- Swings a robot's elbow about its shoulder, 870 mm away.
- Datum: shoulder axis along Y, Z toward the elbow, X to the rear.
- Shoulder reducer: output face at Y −122, spigot 200 × 4, twelve M12 on a 160 circle.
- Elbow: a hub 116 across and 132 wide, centred on Y 0, turns on a pin that needs 50 mm bores on both sides. The pin's flange, 104 × 8, is held by eighteen M5 on an 88 circle on the −Y side; on the +Y side a cap with four M5 on a 92 circle covers its nut.
- The forearm runs 150 mm from the elbow's axis: a nose 216 across, then a tube 84 across. Folded down in front of the arm, it comes within 4.4° of parallel.
- A crank turns beside the shoulder from Y 76 outward.
- A rod, 52 wide, runs parallel behind the arm and needs two buffers when the elbow shuts, and one near the shoulder when it opens.
- Buffers in the turret, at radius 149 and Y −150, end the swing 2° past 90° back and 135° forward.
- Eight cables enter below the shoulder through a 66 × 30 grommet and leave just below the elbow's hub through one of 44 × 86.
- Peak loads: 7,000 N m at the shoulder, 38 kN along the arm.
- Dust and splashes. 400 a year.

The arm must be stiff, hollow for the cables, and forked at the top. Sand-cast ductile iron makes that in one piece, milled from two sides; three threads for the rod's buffers are drilled from the rear, and a zero mark from the front.

The middle is a closed box about 170 deep with 8 mm walls, 180 wide low down and 220 further up. Even the full 7,000 N m on the narrow part gives only about 7,000,000 / 280,000 = 25 MPa, and the 38 kN on its 5,300 mm² adds 7, so there deflection and castable walls govern, not strength.

The front wall keeps its 8 mm because the core's upper front corner (ARM_ROOM) lies at X −97. At X −101 the wall would thin to about 4.5 at Z 640, too thin to cast surely in a piece of this size. The outside's edges are rounded 14 and the core's 6, which leaves 8 mm there too; sharp core edges would leave only 14 − 6 × √2 = 5.5.

Round the reducer's ring, 112 in radius, strength does govern. The 38 kN runs 106 mm beside the 8 mm near wall and tilts the ring with 4.0 kN m, or 4,000,000 / (π × 112²) = 102 N/mm at its top and bottom. Below, where the wall spans 30 mm to the hub's rim, that would bend a plain 8 mm wall with about 6 × 102 × 15 / 8² = 143 MPa at the ring, and 6 × 102 × 15 / 5.5² = 303 at a sharp edge of the core. At the top the rim is farther off, and the stress at the ring would be roughly twice the 143. Both are too near the 320 at which GJS-500-7 yields. So a pad 5 high, bevelled over its last 4 mm, makes this wall 13 thick, from the ring to 11 mm short of the rim and up to Z 436. It lies outside, so that the core keeps its rounded edges, and clears the turret's lugs by 14 mm. The wall's middle is then 108.5 mm from the load, which raises the 102 N/mm to 105. At the rim the wall stays 8 thick and gives way more easily, so the ring takes about 20 of the span's 30 mm as its lever, not 15. The stress is about 6 × 105 × 20 / 13² = 75 MPa at the ring below, roughly 150 at the top, and 6 × 105 × 10 / 8² = 98 at the rim below.

Round the shoulder the far side is set back to Y 70, 6 mm clear of the crank. The fork's faces are 136 apart, 2 mm clear of the hub on each side, and each ear is 47 thick for the 50 mm pin bore.

A horn on the hub meets the turret's buffers; its root joins the reducer's ring, so the blow goes straight into thick metal. The rear face has two bosses and a groove for the rod's buffers. Fork and front are scalloped for the folded forearm. Small holes round the hub let the core's gas out and hold the casting on the mill.

The part in CadQuery (millimetres):

```python
"""Lower arm."""

import math
import cadquery as cq

SIDES = (-1, 1)  # near and far
ARM_L = 870  # shoulder to elbow, and the rod between its eyes
FOREARM_OFFSET = 150
ARM_LEAN = 0.6
FOREARM_DIP = 66.2
SHOULDER_RANGE = (-90, 135)
OVERRUN = 2
ELBOW_SHUT = -20  # degrees from the pose that ARM_LEAN and FOREARM_DIP give; the rod meets the two buffers on the arm's back at -18, and has pressed them in by 11 here
PITCH = {3: 0.5, 4: 0.7, 5: 0.8, 6: 1, 8: 1.25, 10: 1.5, 12: 1.75, 16: 2, 20: 2.5, 24: 3}
LEAD = 0.5  # lead-in chamfer
BUFFER_D, BUFFER_H, BUFFER_STUD = 40, 12, 10  # polyurethane buffers of the end stops


def tapped(spots, d, depth, through=False):
    """Threads at the points of a workplane that faces out of the metal."""
    if through:
        return spots.circle(d / 2).extrude(-depth - 0.5)
    drill = round(d - PITCH[d] + 0.01, 1)
    thread = spots.circle(d / 2).extrude(-depth)
    return thread.union(spots.circle(drill / 2).extrude(-depth - 3 * PITCH[d]))


def piloted(d):
    """The bore that takes a bought unit's spigot."""
    return d + (0.2 if d > 240 else 0.1)


def polar(r, angle):
    return r * math.cos(math.radians(angle)), r * math.sin(math.radians(angle))


def across(y):
    """The workplane at y whose local coordinates are x and z; it faces the viewer."""
    return cq.Workplane("XZ", origin=(0, y, 0))


def rounded(outline, corners):
    """Draws a closed outline with (x, y) or (x, y, radius) corners on a workplane."""
    points = [cq.Vector(*c[:2]) for c in corners]
    for k, corner in enumerate(corners):
        p, r = points[k], corner[2] if len(corner) > 2 else 0
        a = (points[k - 1] - p).normalized()
        b = (points[(k + 1) % len(points)] - p).normalized()
        half = a.getAngle(b) / 2
        start = p + a * (r / math.tan(half))
        outline = outline.lineTo(start.x, start.y) if k else outline.moveTo(start.x, start.y)
        if r:
            middle = p + (a + b).normalized() * (r / math.sin(half) - r)
            outline = outline.threePointArc(middle, p + b * (r / math.tan(half)))
    return outline.close()


def slab(corners, y0, y1):
    """Extrudes an outline in x and z from y0 to y1."""
    return rounded(across(y0), corners).extrude(y0 - y1)


def block(x0, x1, y0, y1, z0, z1):
    return cq.Workplane().box(x1 - x0, y1 - y0, z1 - z0, centered=False).translate((x0, y0, z0))


def spun(workplane, points):
    """The solid of revolution of (radius, height) points about the workplane's local y."""
    return workplane.polyline(points).close().revolve(360, (0, 0, 0), (0, 1, 0))


def bore(y, z, steps):
    """A stepped bore along Y: its mouth, and each step's diameter and depth from the mouth."""
    way = -1 if y > 0 else 1
    shape, top = [(0, 0)], 0
    for d, depth in steps:
        shape += [(d / 2 + LEAD, way * top), (d / 2, way * (top + LEAD)), (d / 2, way * depth)]
        top = depth
    return spun(cq.Workplane("XY", origin=(0, y, z)), [*shape, (0, way * top)])


CHEEK_LUGS, CHEEK_LUG_HALF, HORN_R, HORN_Y = {-1: 135, 1: 45}, 18, 149, -150  # two lugs inside the turret's wall on the -Y side: their angles and half width, and the radius and Y of their buffers, which the arm's horn meets backward and forward
ARM_HALF, ARM_WALL, ARM_EDGE = 110, 8, 14  # width and wall
ARM_CORNERS = [(-154, -150, 150), (150, -150, 148), (150, 75, 110), (18, 190, 120), (15, 440, 1500), (81, ARM_L + 70, 69), (-64, ARM_L + 70, 69), (-154, 390, 700)]
ARM_ROOM = [(-146, -142, 142), (142, -142, 140), (142, 71, 102), (10, 186, 128), (7, 440, 1508), (38, 690, 14), (-97, 690, 14), (-146, 390, 692)]
ARM_PANEL = [(-119, 470, 12), (3, 470, 12), (22, 660, 400), (43, 812, 8), (-66, 812, 8), (-90, 660, 400)]  # its top follows the ear
ARM_FRONT_PAD = [(-117, 648, 3), (-106, 640), (-99, 694), (-110, 690, 3)]
ARM_PAD = [(-139, -135, 135), (135, -135, 133), (135, 68, 95), (2, 184, 135), (2, 440, 16), (-139, 440, 16)]  # thickens the near wall round the reducer's ring, and has four threads above it
OUTPUT_Y, OUTPUT_D, OUTPUT_PCD, OUTPUT_PILOT = 122, 200, 160, 4  # faces of the two shoulder reducers
ARM_BACK_Y = 70  # room for the crank
FORK_Y, FORK_Z, EAR_D = (68, 115), 700, 140
BUMPERS_Z = (316, 583)  # the rod lands on these two buffers when the elbow shuts too far
ROD_WAY_X, ROD_WAY_HALF = 133, 34  # and on one in a groove of the hub when it opens too far
TUBE_ROOM = 44
NOSE_ROOM = [(0, 0), (112, 0), (112, 30), (104, 80), (101, 142), (77, 150), (77, 176), (TUBE_ROOM, 176), (TUBE_ROOM, 800), (0, 800)]  # scalloped out of the fork and the arm's front for the shut elbow
SHUT_FOREARM = cq.Location((0, 0, ARM_L), (0, 1, 0), 270 - FOREARM_DIP + ARM_LEAN + ELBOW_SHUT) * cq.Location((FOREARM_OFFSET, 0, 0))
HORN = [
    (
        cq.Location((0, 0, 0), (0, 0, 1), CHEEK_LUGS[s] - limit - s * OVERRUN)
        * cq.Location((HORN_R - 1 + s * k * (BUFFER_D / 2 + 1), -s * (CHEEK_LUG_HALF + BUFFER_H), 0))
    ).toTuple()[0]
    for s, limit in zip(SIDES, SHOULDER_RANGE)
    for k in SIDES
]
ARM_INLET, ARM_INLET_SIZE = (20, -83, -152), (66, 30)  # for the harness
ROW_WINDOW = (44, 86, 8)
ELBOW_PIN_PCD, ELBOW_PIN_SCREWS = 88, 18
PAD_SPOTS = [(x, z) for x in (-112, -23) for z in (220, 395)]
BUMPERS = list(zip((36, 50), BUMPERS_Z))


def arm_slab(corners, inset):
    """The arm between its sides; the far side is set back round the shoulder."""
    side = slab(corners, inset - ARM_HALF, ARM_HALF - inset)
    width = [(-ARM_HALF - 9, -200), (ARM_BACK_Y - inset, -200), (ARM_BACK_Y - inset, 270, 200), (ARM_HALF - inset, 440, 200), (ARM_HALF - inset, 1000), (-ARM_HALF - 9, 1000)]
    side = side.intersect(rounded(cq.Workplane("YZ", origin=(-200, 0, 0)), width).extrude(400))
    # the outline's edges, without the level lines where the far side bends
    return (
        side.edges("not |Y")
        .filter(lambda e: not (e.BoundingBox().zlen < 1e-3 and 0 < e.Center().z < 600))
        .fillet(ARM_EDGE - inset)
    )


def inlet(height, grow=0):
    w, h = ARM_INLET_SIZE
    return (
        cq.Workplane("XY", origin=ARM_INLET)
        .rect(w + 2 * grow, h + 2 * grow)
        .extrude(height)
        .edges("|Z")
        .fillet(8 + grow)
    )


def arm_room():
    """The core inside the arm's walls."""
    room = arm_slab(ARM_ROOM, ARM_WALL)
    room = room.cut(block(-200, 200, -ARM_HALF, -ARM_HALF + ARM_WALL + 3, 455, 800))
    room = room.cut(block(-200, 200, ARM_HALF - ARM_WALL - 3, ARM_HALF, 455, 800))
    x, z = BUMPERS[0]
    room = room.union(block(x - 50, x - 9, -22, 22, z + 12, z + 126).edges().fillet(4))  # the long boss is cored out
    room = room.cut(block(ROD_WAY_X - BUFFER_STUD, 200, -ROD_WAY_HALF - ARM_WALL, ROD_WAY_HALF + ARM_WALL, -150, 150))
    return room.cut(cq.Solid.makeCylinder(TUBE_ROOM + ARM_WALL, NOSE_ROOM[-1][1]).moved(SHUT_FOREARM))


def arm_body():
    body = arm_slab(ARM_CORNERS, 0)
    body = body.union(slab(ARM_PAD, -ARM_HALF + 4, -FORK_Y[1]).faces("<Y").edges().chamfer(4))
    for x, z in PAD_SPOTS:  # a ring round each thread
        ring = [(9, -1), (9, 0), (10.5, 1.5), (12, 1.5), (13.5, 0), (13.5, -1)]
        body = body.cut(spun(cq.Workplane("XY", origin=(x, -FORK_Y[1], z)), ring))
    for y in (-ARM_HALF - 1, ARM_HALF - 3):
        ear = across(y).center(0, ARM_L).circle(EAR_D / 2 + 12).extrude(-4)
        body = body.cut(slab(ARM_PANEL, y, y + 4).cut(ear))
    body = body.union(slab(ARM_FRONT_PAD, -90, 90))
    for (x, z), above in zip(BUMPERS, (135, 28)):
        body = body.union(block(x - 26, x, -30, 30, z - 26, z + above).edges().fillet(4))
    body = body.cut(arm_room())
    body = body.cut(block(ROD_WAY_X, 200, -ROD_WAY_HALF, ROD_WAY_HALF, -150, 150).edges("|Z").fillet(5))

    body = body.union(slab([(x, z, 3) for x, z, _ in HORN], HORN_Y - BUFFER_D / 2, ARM_EDGE - ARM_HALF - 1))
    root = [(x * k, z * k, 3) for (x, z, _), k in zip(HORN, (0.86, 0.75, 0.75, 0.86))]
    body = body.union(slab(root, -OUTPUT_Y + 2, -75))  # its root ties it to the reducer's ring and the hub's rim
    body = body.union(inlet(26, ARM_WALL))
    body = body.union(across(-OUTPUT_Y + 24).circle(OUTPUT_D / 2 + 12).extrude(24 + OUTPUT_PILOT))
    ear = (
        cq.Workplane("XZ", origin=(0, FORK_Y[0] + 5, ARM_L))
        .circle(EAR_D / 2 - 1)
        .extrude(-(FORK_Y[1] - FORK_Y[0] - 5))
        .faces(">Y")
        .edges()
        .fillet(3)
    )
    body = body.union(ear).union(ear.mirror("XZ"))

    body = body.cut(block(-200, 200, -FORK_Y[0], FORK_Y[0], FORK_Z, 1000).edges("|X and <Z").fillet(30))
    w, h, r = ROW_WINDOW
    window = cq.Workplane("XY", origin=(-12, 0, FORK_Z - 20)).rect(w, h).extrude(25).edges("|Z").fillet(r)
    body = body.cut(window)  # the harness comes out in the fork
    body = body.cut(across(-140).circle(60).extrude(-60))
    body = body.cut(across(50).circle(95).extrude(-40))
    body = body.cut(inlet(32))  # and goes in below the shoulder
    return body.cut(spun(cq.Workplane("XZ"), NOSE_ROOM).val().moved(SHUT_FOREARM))


def make_lower_arm():
    arm = arm_body()

    # bores
    arm = arm.cut(bore(-OUTPUT_Y - OUTPUT_PILOT, 0, [(piloted(OUTPUT_D), OUTPUT_PILOT)]))
    arm = arm.cut(bore(-FORK_Y[1], ARM_L, [(104, 8), (50, FORK_Y[1] - FORK_Y[0])]))
    arm = arm.cut(bore(FORK_Y[1], ARM_L, [(72, 20), (50, FORK_Y[1] - FORK_Y[0])]))

    # output
    arm = arm.cut(tapped(across(-OUTPUT_Y).polarArray(OUTPUT_PCD / 2, 15, 360, 12), 12, 24, True))
    # pin
    pin = cq.Workplane("XZ", origin=(0, -FORK_Y[1] + 8, ARM_L))
    arm = arm.cut(tapped(pin.polarArray(ELBOW_PIN_PCD / 2, 10, 360, ELBOW_PIN_SCREWS), 5, 10))
    # cap
    cap = cq.Workplane("ZX", origin=(0, FORK_Y[1], ARM_L))
    arm = arm.cut(tapped(cap.polarArray(46, 45, 360, 4), 5, 10))
    # pad
    arm = arm.cut(tapped(across(-FORK_Y[1]).pushPoints(PAD_SPOTS), 10, 13, True))
    # bumpers
    for x, z in BUMPERS:
        arm = arm.cut(tapped(cq.Workplane("YZ", origin=(x, 0, z)), 8, 12))
    # rod stop
    arm = arm.cut(tapped(cq.Workplane("YZ", origin=(ROD_WAY_X, 0, 0)), 8, BUFFER_STUD, True))
    # ear
    arm = arm.cut(tapped(across(-ARM_HALF).pushPoints([(-62, 826), (47, 810)]), 5, 10))
    # zero: a drilled dot
    zero = cq.Workplane("YZ", origin=(ARM_CORNERS[0][0], ARM_EDGE + 6 - ARM_HALF, 0))
    arm = arm.cut(zero.circle(1.5).extrude(1.5))

    # vents for the core's gas, and to hold it on the mill
    vents = [polar(126, angle) for angle in range(-60, 211, 30) if angle]
    for s, y, deep in zip(SIDES, (-FORK_Y[1], ARM_BACK_Y), (FORK_Y[1] - ARM_HALF + ARM_WALL, ARM_WALL)):
        arm = arm.cut(across(y).pushPoints(vents).circle(4.5).extrude(s * (deep + 0.5)))
    return arm


result = make_lower_arm()
```
